- Holds a two-fibre adapter in a keystone panel. 200,000 a year.
- Datum: bottom centre of the visible face; x rearward, z up, mm.
- Panel: face 14.5 x 16.0 within 0.2; opening 14.7 wide; catching edges at z 0 and 19.3; catches at x 7.9, forward stop at x 9.8.
- Adapter: enters from behind, one way up, centred at z 8.1. Section 13.0 x 9.5. Its side stops, 15.0 wide from z 4.9 to 12.2, seat at x 12.5.
- Its two spring tabs, 2.7 high and 14.5 across, fold to 13.5 going in. Their tips then face rearward at x 10.8 to 11.0, carry 20 N each and mustn't splay. Fingers pinch them for release.
- 40 N either way along x. A finger frees the panel catch below 30 N.
- Indoors, damp, -25 to +70 °C, UL 94 V-0.
- Moulded walls: 0.9 minimum in unfilled resin, 0.8 in glass-filled. Machining available.

The latch must flex and the resin must be V-0, so this is injection-moulded PC-ABS; nylon would soften in damp air.

A 13.1 mm bore in a 14.5 mm nose leaves side walls of 0.6 to 0.7 mm, too thin for us to mould. The bore is therefore moulded 12.2 x 9.3 and broached to 13.1 x 9.6. Ribs carry the adapter, with pockets between them to keep sections even.

Side slots let the tabs spring out and be pinched. They end in nests at x 11.2, which leaves the tips 0.2 mm to snap even at x 11.0. A 1.3 mm wall behind takes their push, and outer walls of about 1.15 mm stop them splaying. Grooves for the stops sit off centre in height, so an inverted adapter is blocked.

A fixed ridge hooks the lower edge. The latch above overlaps the upper edge by 0.8 mm, and a bumper stops it at about 1.3 mm, to limit how far a finger bends it. Its block is cored into three legs of 1.15 to 1.3 mm.

The part in CadQuery (millimetres):

```python
"""Frame."""

import cadquery as cq
from math import radians, tan

DRAFT = 0.5
LEAN = tan(radians(DRAFT))
LONG_EDGE_R, EDGE_R, SMALL_R, LEAD_IN = 0.35, 0.3, 0.15, 0.2
NOSE_W, NOSE_H, NOSE_L = 14.5, 16, 9.8  # keystone face
SHOULDER_W, SHOULDER_H, FRAME_L = 17.2, 16.7, 20
FOOT_X, KNEE_Z = 12.4, 16  # ends of the sloping rear edge
BORE_W, BORE_H, BORE_Z = 13.1, 9.6, 8.1  # SC simplex cut-out
CORE_W, CORE_H = 12.2, 9.3
HOLLOW_W, GUIDE_W, GUIDE_PLAY = 14.2, 15.2, 0.2  # the hollow behind the bore, and its grooves for the adapter's stops
ENTRY_W, ENTRY_L = 13.7, 1  # funnel at the rear of the bore
WALL = 1.2  # roof and floor
FRONT_WALL, RIB_T, RIB_YS = 0.9, 1.3, (-4.8, -1.6, 1.6, 4.8)  # thick enough to fill
NOTCH_H, NOTCH_L = 7.6, 3.1
SLOT_H, SLOT_L, SLOT_R = 3.4, 10.7, 0.2
NEST_W, NEST_H, NEST_X = 14.9, 3.3, 11.2  # nests in the slots' ends, whose outer walls keep the tabs from splaying
TAB_WAY_W, TAB_WAY_H = 13.5, 3.1  # grooves through which the tabs reach them
LATCH_TOP, LATCH_UNDER = 19.2, 18  # keystone: 19.3 between the panel's catching edges
LATCH_TIP_X, LATCH_ROOT_X, LATCH_TIP_H = 5, 15, 0.5
LATCH_TIP_W, LATCH_ROOT_W, LEG_T, LEG_R = 7.1, 12.6, 1.1, 0.55
CATCH_X, CATCH_LAND, CATCH_H = 7.9, 0.9, 0.9
BUMPER_X, BUMPER_W = 7.6, 2
NAIL_W, NAIL_X, NAIL_Z = 5.2, 6.6, 19  # finger-nail pocket in the ramp, its floor raised to fill
RIDGE_W, RIDGE_H, RIDGE_LAND, RIDGE_FOOT = 12.6, 1.8, 0.7, 2.4
HALF_L = 15
BODY_H = 9.45
BODY_TOP = 3.3
BODY_MID = BODY_TOP - BODY_H / 2
PARTING_Z = -4.6  # where the adapter's stops begin, from its fibre axes
STOP_H = 7.3
STOP_L = 1.8
PROUD = 0.7
OPTICAL_X, AXIS_Z = HALF_L - PROUD, BORE_Z - BODY_MID
LEDGE_X, STOP_Z = OPTICAL_X - STOP_L, AXIS_Z + PARTING_Z


def tapered(width, low, high, start, end, taper=DRAFT, r=SMALL_R, ys=(0,)):
    """Rounded bars along x, true to size at start, that narrow toward end (or widen, if taper is negative)."""
    length = end - start
    section = (
        cq.Sketch()
        .push([(y, (low + high) / 2) for y in ys])
        .rect(width, high - low)
        .reset()
        .vertices()
        .fillet(r)
    )
    # the plane faces the end, with z up
    plane = cq.Plane(origin=(start, 0, 0), xDir=(0, length, 0), normal=(length, 0, 0))
    return cq.Workplane(plane).placeSketch(section).extrude(abs(length), taper=taper)


def frame_shell():
    """The nose, of keystone width where it sits in the panel, and the shoulder that stops it there."""
    lean = LEAN * NOSE_L / 2
    nose = (
        tapered(NOSE_W - 2 * LEAN * NOSE_L, lean, NOSE_H - lean, 0, NOSE_L + WALL, -DRAFT, LONG_EDGE_R)
        .faces("<X").edges().fillet(EDGE_R)
    )
    behind = (
        cq.Workplane(cq.Plane(origin=(FOOT_X, 0, 0), xDir=(0, 1, 0), normal=(KNEE_Z, 0, FOOT_X - FRAME_L)))
        .rect(4 * FRAME_L, 4 * FRAME_L)
        .extrude(2 * FRAME_L)
    )
    shell = tapered(SHOULDER_W, -lean, SHOULDER_H, NOSE_L, FRAME_L, -DRAFT, LONG_EDGE_R).cut(behind)
    shell = shell.faces().filter(lambda face: abs(face.normalAt().x) > 0.5).edges().fillet(EDGE_R)
    return shell.union(nose)


def latch():
    """A tapered leaf with a ramped catch, on a block at the rear of the roof."""
    under = LATCH_UNDER - LEAN * (LATCH_ROOT_X - LATCH_TIP_X)
    sunk, crest = SHOULDER_H - WALL / 2, LATCH_TOP + CATCH_H
    profile = (
        cq.Workplane("XZ")
        .polyline([(LATCH_TIP_X, LATCH_UNDER), (LATCH_ROOT_X, under), (LATCH_ROOT_X, sunk), (FRAME_L, sunk),
                   (FRAME_L, LATCH_TOP), (CATCH_X, LATCH_TOP), (CATCH_X, crest), (CATCH_X - CATCH_LAND, crest),
                   (LATCH_TIP_X, LATCH_UNDER + LATCH_TIP_H)])
        .close()
        .extrude(LATCH_ROOT_W, both=True)
        .edges(cq.selectors.NearestToPointSelector((LATCH_ROOT_X, 0, under)))
        .fillet(EDGE_R)
    )
    side = [(LATCH_TIP_X, LATCH_TIP_W / 2), (LATCH_ROOT_X, LATCH_ROOT_W / 2),
            (FRAME_L, LATCH_ROOT_W / 2 + LEAN * (FRAME_L - LATCH_ROOT_X))]
    outline = cq.Workplane("XY").polyline([(x, -y) for x, y in side] + side[::-1]).close().extrude(crest)
    leaf = profile.intersect(outline)
    # the upper edges are rounded; the catching face stays sharp
    leaf = (
        leaf.edges()
        .filter(lambda edge: edge.BoundingBox().zmax > LATCH_UNDER + LATCH_TIP_H / 2)
        .filter(lambda edge: round(edge.Center().x, 2) not in (CATCH_X, LATCH_ROOT_X))
        .fillet(SMALL_R)
    )
    nail = (
        cq.Workplane("XY", origin=(NAIL_X / 2, 0, NAIL_Z))
        .box(NAIL_X, NAIL_W, 2 * CATCH_H, centered=(True, True, False))
    )
    return leaf.cut(nail)


def frame_inside():
    """The bore as moulded, the pockets between the ribs, and the hollow behind the ledge."""
    front = cq.Workplane("YZ").rect(4 * NOSE_W, 4 * NOSE_H).extrude(FRONT_WALL)
    return (
        tapered(CORE_W, WALL, NOSE_H - WALL, 0, LEDGE_X, -DRAFT)
        .cut(front)
        # the ribs under the adapter stand over it too
        .cut(tapered(RIB_T, 0, NOSE_H, 0, LEDGE_X, ys=RIB_YS))
        .union(tapered(CORE_W, BORE_Z - CORE_H / 2, BORE_Z + CORE_H / 2, 0, LEDGE_X, -DRAFT))
        .union(tapered(HOLLOW_W, -WALL, SHOULDER_H - WALL, LEDGE_X, FRAME_L, -DRAFT, EDGE_R))
        .union(tapered(GUIDE_W, STOP_Z - GUIDE_PLAY, STOP_Z + STOP_H + GUIDE_PLAY, LEDGE_X, FRAME_L, -DRAFT, EDGE_R))
        .union(tapered(TAB_WAY_W, BORE_Z - TAB_WAY_H / 2, BORE_Z + TAB_WAY_H / 2, NEST_X, LEDGE_X, -DRAFT))
        .union(tapered(ENTRY_W, BORE_Z - BORE_H / 2 - ENTRY_L, BORE_Z + BORE_H / 2 + ENTRY_L,
                       LEDGE_X, LEDGE_X - ENTRY_L, 45, ENTRY_L + SMALL_R))
    )


def frame_moulding():
    # side slots for the adapter's spring tabs
    side = [(-WALL, NOTCH_H / 2 + LEAN * (NOTCH_L + WALL)), (NOTCH_L, NOTCH_H / 2),
            (NOTCH_L, SLOT_H / 2 + LEAN * (SLOT_L - NOTCH_L)), (SLOT_L, SLOT_H / 2)]
    slot = (
        cq.Workplane("XZ")
        .polyline([(x, BORE_Z - h) for x, h in side] + [(x, BORE_Z + h) for x, h in side[::-1]])
        .close()
        .extrude(SHOULDER_W, both=True)
        .edges("|Y")
        .filter(lambda edge: edge.Center().x > 0)
        .fillet(EDGE_R)
    )
    # the slots' rims are rounded, but not the edges that run across from side to side within them
    around_slot = cq.selectors.BoxSelector(
        (-SLOT_R, -SHOULDER_W, BORE_Z - NOTCH_H / 2 - SLOT_R),
        (SLOT_L + SLOT_R, SHOULDER_W, BORE_Z + NOTCH_H / 2 + SLOT_R),
        boundingbox=True,
    )
    frame = (
        frame_shell()
        .cut(slot)
        .edges(around_slot)
        .filter(lambda edge: edge.Center().x < EDGE_R or abs(edge.Center().y) > EDGE_R)
        .fillet(SLOT_R)
    )
    frame = frame.cut(tapered(NEST_W, BORE_Z - NEST_H / 2, BORE_Z + NEST_H / 2, SLOT_L - EDGE_R, NEST_X))
    frame = frame.union(latch())
    # the gap under the latch runs on through its block, and leaves three legs
    span = (LATCH_ROOT_W - LEG_T) / 2
    frame = frame.cut(tapered(span - LEG_T, SHOULDER_H, LATCH_UNDER - LEAN * (NOSE_L - LATCH_TIP_X), NOSE_L, FRAME_L,
                              r=LEG_R, ys=(-span / 2, span / 2)))
    # a bumper under the catch takes a finger's excess force off the latch's root
    frame = frame.union(tapered(BUMPER_W, NOSE_H - WALL / 2, SHOULDER_H + LEAN * WALL, NOSE_L + WALL, BUMPER_X))
    # fixed ridge
    ridge = (
        cq.Workplane("XZ")
        .polyline([(CATCH_X - RIDGE_FOOT, 0), (CATCH_X - RIDGE_LAND, -RIDGE_H), (CATCH_X, -RIDGE_H),
                   (CATCH_X, WALL / 2), (CATCH_X - RIDGE_FOOT, WALL / 2)])
        .close()
        .extrude(RIDGE_W / 2, both=True)
    )
    frame = frame.union(ridge).cut(frame_inside())
    # the sill under the adapter is eased
    return frame.cut(tapered(BORE_W - LEAD_IN / 2, BORE_Z - BORE_H / 2 - LEAD_IN, BORE_Z,
                             0, 1.5 * LEAD_IN, 45, 2 * LEAD_IN))


# the broached bore, without draft
bore = tapered(BORE_W, BORE_Z - BORE_H / 2, BORE_Z + BORE_H / 2, 0, LEDGE_X, taper=0)

result = frame_moulding().cut(bore)
```
